- Seal between an underwater motor housing and the flat bottom of a small boat's hull. It keeps the lake out of the screw and cable holes.
- It lies in a bed with round ends, 16 mm wide and 53 mm long. When the housing is screwed up, 2 mm is left between bed and hull.
- Inside the bed, on its centre line, stand two bosses 6.8 mm across, 39 mm apart, and between them, 11 mm from the front one, a cable stem 9.2 mm across. The hull's holes round them are up to 9.9 mm wide.
- Two small screws in plastic do the clamping, so about 40 N is the most it may need.
- Fresh water, 0 to 40 °C, years under load. 40,000 a year.

One frame round all three holes needs a single sealing line, where three rings would need three and leave no width between them. I cut it 15.8 mm wide and 52.8 mm long, so it drops into the bed with 0.1 mm to spare all round. The opening is 9.8 mm wide, which clears the stem by 0.3 mm at each side and leaves a band 3 mm wide.

The stock is closed-cell EPDM sponge, 3 mm thick. In a 2 mm gap it is squeezed by a third, enough to follow the small unevenness of two moulded faces. The band has about 340 mm², so at 0.1 MPa it pushes back with 34 N, within what the screws may give. Solid rubber squeezed as far would push far harder.

It is flat, with no feature in its thickness, so a steel-rule die cuts it from sheet.

The part in CadQuery (millimetres):

```python
"""Pod gasket, with z = 0 on the bed. y runs aft from the motor's face, so the gasket's middle lies at y = -33.5."""

import cadquery as cq

SADDLE_SPAN = 37
POD_GASKET_W, POD_GASKET_BORE, POD_GASKET_T = 15.8, 9.8, 3  # closed-cell sponge, squeezed to 2 with 34 N
POD_BOSSES = (-53, -14)

result = (
    cq.Workplane("XY")
    .center(0, sum(POD_BOSSES) / 2)
    .slot2D(SADDLE_SPAN + POD_GASKET_W, POD_GASKET_W, 90)
    .slot2D(SADDLE_SPAN + POD_GASKET_BORE, POD_GASKET_BORE, 90)
    .extrude(POD_GASKET_T)
)
```
